- Encloses the cables and hoses that rise from a machine's deck to its hood, 835 mm above, through a space with open wafers.
- Datum: the deck's top, at the middle of its 46 x 90 mm cable opening. A removable clear pane is on the left.
- End blocks on deck and ceiling: 71 mm from left to right, 140 mm from front to rear, 12 mm high. Each has two M4 threads in its right face, 56 mm to either side of the middle and 6 mm from deck or ceiling.
- Contents: a 21 mm bundle of leads and hoses, and an 8 mm mains bundle kept apart from it. Both are tied on adhesive mounts 28 mm square.
- A separate cover closes the left side up to 804.5 mm, lapping the front and rear flanks. Three M3 screws hold it to each flank, 27 mm to the left of the datum and 45, 405 and 770 mm above the deck.
- The hood's sill is 37.5 mm to the left, from 805 mm up.
- Load: the bundles' weight.
- 20 a year; wiped clean.

Bundles can't be tied down inside a closed tube. The duct is therefore a channel, open toward the removable pane: the bundles are tied from the side, and a cover closes it afterwards.

It is laser cut from 1.5 mm stainless 304 and folded twice. Bare steel has no coating to shed near the wafers and can be wiped.

Inside it is 140 mm wide, to fit round the end blocks. That leaves room for two rows of 28 mm mounts on the back, so mains and signals stay apart. The flanks are 70.5 mm deep and stop 4 mm short of the hood's sill. The length of 834 mm leaves 0.5 mm at deck and ceiling.

The end blocks are 140 mm wide too, which leaves no play: two bends can come out 0.3 mm narrow, and the back then doesn't seat on the blocks. The blocks' designer is therefore asked to mill them to 139.5 mm, which leaves 0.2 mm of play even then. A wider channel would need a wider cover as well.

Four M4 screws through the back hold it to the blocks. The cover's six M3 threads, three in each flank, are cut in the sheet itself, where 1.5 mm gives three turns. That is enough for a light cover and needs no nuts inside.

The part in CadQuery (millimetres):

```python
"""Duct. Open toward the left pane."""

import cadquery as cq


def grid(xs, ys):
    return [(x, y) for x in xs for y in ys]


def pair(x, y=0):
    return [(-x, y), (x, y)]


DECK_Z = 755
CEILING_Z = 1590
SHEET = 1.5
SEAM = 0.5
CLEAR = {3: 3.4, 4: 4.5, 5: 5.5, 6: 6.6}
DUCT = (74, 143)
DUCT_BLOCK = 12
DUCT_ROWS = (45, 405, 770)
DUCT_LAP = -27
DUCT_BACK_SCREWS = pair(56, DUCT_BLOCK / 2)


def block(length, width, height, origin, radius):
    """Block from its left face, with the two upright edges on the right rounded."""
    return (
        cq.Workplane("XY", origin=origin)
        .box(length, width, height, centered=(False, True, False))
        .edges("|Z and >X")
        .fillet(radius)
    )


x, y, top = DUCT[0] / 2, DUCT[1] / 2, CEILING_Z - DECK_Z
length, height = 2 * x - 3.5, top - 2 * SEAM
origin = (3.5 - x, 0, SEAM)

# Sheet bent at each corner to an inside radius of one thickness
part = block(length, 2 * y, height, origin, 2 * SHEET).cut(
    block(length - SHEET, 2 * (y - SHEET), height, origin, SHEET)
)

back_holes = (
    cq.Workplane("YZ")
    .pushPoints(DUCT_BACK_SCREWS + [(u, top - z) for u, z in DUCT_BACK_SCREWS])
    .circle(CLEAR[4] / 2)
    .extrude(x)
)
lap_holes = (
    cq.Workplane("XZ")
    .pushPoints(grid((DUCT_LAP,), DUCT_ROWS))
    .circle(3 / 2)
    .extrude(y, both=True)
)

result = part.cut(back_holes).cut(lap_holes)
```
